Seal under a small cable hood on top of a motor's rear cover. Sizes are from the middle of the hood's foot; "forward" is the way the cables leave.

- Above: the hood's foot, 34 wide × 26 long, with a wall 2 mm thick. A rubber grommet fills a mouth 17.2 mm wide in the middle of its forward wall, down to the foot.
- Below: a flat plastic pad, at least 36 mm wide.
- Four stop feet, Ø4.2, stand at 26 × 18 mm centres and hold the faces 1.55 mm apart.
- Wires rise through a window 16 × 12 mm, centred 4 mm behind the middle.
- Two ribs on the pad, each 16.4 × 1.2 mm, pass upwards 5.2 and 7.8 mm forward of the middle.
- It meets dust, damp cloths and a little oil.
- 8,000 a year are needed.

Window and ribs lie in line and are nearly the same width, so one opening serves both: 17.4 mm wide, from 10 mm behind the middle to 9 mm forward. Separate openings would leave a thin strip of rubber between them that nothing clamps and that could catch on a rib.

The rest stays solid, 35 × 27 mm outside. It stands 0.5 mm beyond the hood all round. Forward of the opening, 4.5 mm of rubber remains for the hood's wall and the grommet to press on.

Sheet 2 mm thick in a 1.55 mm gap is squeezed by 22%. Holes of 4.4 mm fit over the 4.2 mm feet and locate the gasket. NBR stands the oil, and a steel-rule die cuts the flat shape without a mould.

CAD program (FreeCAD, mm):

```python
"""Hood gasket."""

import FreeCAD as App
import Part
from FreeCAD import Vector

GASKET_T = 2
HOOD_AT = 137
HOOD_W = 34
HOOD_L = 26
HOOD_SCREWS = (26, 18)
LEAD_WINDOW, LEAD_WINDOW_AT = (16, 12), 141
GRIPS_AT = (129.2, 131.8)
GRIP_RIB = (16.4, 1.2)


def patch(u0, u1, v0, v1, radius):
    """A rectangle between limits, with rounded corners and the gasket's thickness."""
    box = Part.makeBox(u1 - u0, v1 - v0, GASKET_T, Vector(u0, v0, 0))
    corners = [e for e in box.Edges if e.BoundBox.ZLength > GASKET_T / 2]
    return box.makeFillet(radius, corners)


width, length = HOOD_W + 1, HOOD_L + 1
gasket = patch(-width / 2, width / 2, -length / 2, length / 2, 3.5)

half = GRIP_RIB[0] / 2 + 0.5
window = patch(-half, half, HOOD_AT - LEAD_WINDOW_AT - LEAD_WINDOW[1] / 2, HOOD_AT - GRIPS_AT[0] + GRIP_RIB[1], 1)
gasket = gasket.cut(window)

for x in (-HOOD_SCREWS[0] / 2, HOOD_SCREWS[0] / 2):
    for y in (-HOOD_SCREWS[1] / 2, HOOD_SCREWS[1] / 2):
        gasket = gasket.cut(Part.makeCylinder(2.2, GASKET_T, Vector(x, y, 0)))

result = gasket
Part.show(result)
```
